A machine base has a narrower upper box, 280 mm high, on which two columns stand. Design the panel that closes its front and, turned round, its back.

Datum: middle of the panel's lower edge, which rests on a deck plate.

- The side walls are 6.35 mm plate folded round the corners. Their flanges end at x = ±378 mm.
- Under each flange is a bend relief, 6.35 mm high, from the deck upwards. It runs out to the side faces at x = ±420 mm, goes on round the corner to 20 mm behind the panel's face, and should be covered in the panel's face.
- A 19 mm top plate butts against the inside of the panel, level with its upper edge.
- On the front, two table gussets 7.9 mm thick are welded at x = ±156 mm, over the top 100 mm. Each presses with about 1.1 kN at its lower end.
- Coolant splashes on it. 240 a year.

The panel is a flat laser-cut blank of 6.35 mm S235, the same plate as the folded sides, so the joints at the flanges are butts of equal thickness. It measures 756 × 280 mm and fills the opening between flange edges.

At the bottom it widens to 820 mm over a height of 6.35 mm. These two ears slip under the side flanges and cover the reliefs in the face. Separate filler strips would mean four more small pieces to hold and weld on each base. The ears stop 10 mm short of the side faces, where the folded corner curves away. Behind their ends the ears alone would leave the relief open in the side wall: a hole 14 mm long and 6.35 mm high at each corner, through which coolant gets into the box. So it is filled with weld from the ear's end to the end of the relief, built up on the edge of the side wall below it, before the base is coated.

It has no holes or folds, and its two faces are alike, so one blank serves front and back. The gussets are welded straight to it. It is coated with the finished base.

The part in CadQuery (millimetres):

```python
"""Riser panel."""

import cadquery as cq

PL4 = 6.35
BASE_HALF = 420
LEDGE_H = 515
BASE_H = 795
CHEEK_FLANGE, CHEEK_R = 42, 10
PANEL_HALF = BASE_HALF - CHEEK_FLANGE

panel = cq.Workplane("XY").box(
    2 * PANEL_HALF, PL4, BASE_H - LEDGE_H, centered=(True, False, False)
)

# ears that cover the reliefs under the side flanges; round the corner, weld fills them
ears = cq.Workplane("XY").box(
    2 * (BASE_HALF - CHEEK_R), PL4, PL4, centered=(True, False, False)
)

result = panel.union(ears)
```
